An electronics cabinet in an orchard vehicle needs a seal under its two flat lids, against rain and dust. Datum is the middle of the lids' rear edge.

Together the lids cover a trapezium 1176 mm long, 600 mm to each side at the rear and 335 mm at the front. They meet at 1054 mm. Below them is a flat steel frame with two openings. One runs from 24 to 1024 mm, with half widths of 574 and 348 mm; the other from 1084 to 1149 mm, with half widths of 335 and 320 mm.

The lids stop on 51 round nut heads, 10 mm across and 2 mm high. They stand in rows at 10 mm (13 heads), 1041 and 1067 mm (8 each) and 1161 mm (4), with nine more down each side, 10 mm inside the edge. The lids come off for service. Three vehicles a year.

The nut heads fix the squeezed height at 2 mm, so the free thickness decides the seal. Closed-cell EPDM foam 3 mm thick is squeezed by a third each time, however hard the screws are driven. Closed cells don't soak up water.

I make it one piece for both lids. A separate seal for each would leave a joint under the gap where the lids meet; here the foam runs on beneath it, 60 mm wide.

The outline follows the lids and the two windows follow the frame's openings, all with 6 mm corners. Along the sides only 20 mm of land is left. The 10.5 mm holes clear the heads, with 4.75 mm of foam on each side of them. That is the narrowest place and the one to watch for leaks. At this number it is laser-cut from sheet, with no die.

CAD program (FreeCAD, mm):

```python
"""Lid gasket. The middle of the lids' rear edge lies at x = 0, y = 836; y runs forward, and z = 0 is the foam's underside."""

import math
import FreeCAD as App
import Part
from FreeCAD import Vector

RIVET_NUT = {5: (7, 10, 2, 17, (5.5, 15)), 6: (9, 13, 1.5, 14, (7.5, 14))}  # hole, head, its height, depth, and where the thread lies
TAIL_Y = 755
HALF_TAIL = 705
TAPER = 12.7
RAIL_W = 105
CROSS_Y, BEARER_Y, BULKHEAD_Y, BEARER_W, BULKHEAD_LIP = 860, 1890, 2013, 60, 28
LID_IN, LID_SCREW_IN, LID_Y = 85, 95, (836, 2012)
FOAM_T = 3  # free


def sin(a):
    return math.sin(math.radians(a))


def cos(a):
    return math.cos(math.radians(a))


def tan(a):
    return math.tan(math.radians(a))


def steps(first, last, count):
    return [first + (last - first) * k / (count - 1) for k in range(count)]


def evenly(half):
    """The outline that half and its image across x = 0 make."""
    return [*half, *[(-p[0], *p[1:]) for p in reversed(half)]]


def rounded(points, r):
    """The flat face through points, each corner rounded to r."""
    points = [Vector(x, y, 0) for x, y in points]
    ends = []
    for a, p, b in zip([points[-1], *points], points, [*points[1:], points[0]]):
        u, v = (a - p).normalize(), (b - p).normalize()
        half = math.degrees(u.getAngle(v)) / 2
        ends.append((p + u * (r / tan(half)), p + (u + v).normalize() * (r / sin(half) - r), p + v * (r / tan(half))))
    edges = []
    for a, b in zip(ends, [*ends[1:], ends[0]]):
        edges.append(Part.Arc(*a).toShape())
        edges.append(Part.LineSegment(a[2], b[0]).toShape())
    return Part.Face(Part.Wire(edges))


def rail_x(y, inward=0):
    """Where the right rail's outer face, or a line so far inside it, crosses y."""
    return HALF_TAIL - (y - TAIL_Y) * tan(TAPER) - inward / cos(TAPER)


def between_rails(y0, y1, inward=RAIL_W):
    return evenly([(rail_x(y0, inward), y0), (rail_x(y1, inward), y1)])


LID_ROWS = {LID_Y[0] + 10: 13, BEARER_Y - 13: 8, BEARER_Y + 13: 8, LID_Y[1] - 15: 4}
LID_SCREWS = [(x, y) for y, count in LID_ROWS.items() for x in steps(-rail_x(y, LID_SCREW_IN), rail_x(y, LID_SCREW_IN), count)]
LID_SCREWS += [(side * rail_x(y, LID_SCREW_IN), y) for side in (-1, 1) for y in steps(LID_Y[0] + 10, BEARER_Y - 13, 11)[1:-1]]

up = Vector(0, 0, FOAM_T)
gasket = rounded(between_rails(*LID_Y, LID_IN), 6).extrude(up)
windows = [
    rounded(between_rails(CROSS_Y, BEARER_Y - BEARER_W / 2), 6).extrude(up),
    rounded(between_rails(BEARER_Y + BEARER_W / 2, BULKHEAD_Y - BULKHEAD_LIP), 6).extrude(up),
]
holes = [Part.makeCylinder((RIVET_NUT[5][1] + 0.5) / 2, FOAM_T, Vector(x, y, 0)) for x, y in LID_SCREWS]
gasket = gasket.cut(windows + holes)

result = gasket
Part.show(result)
```
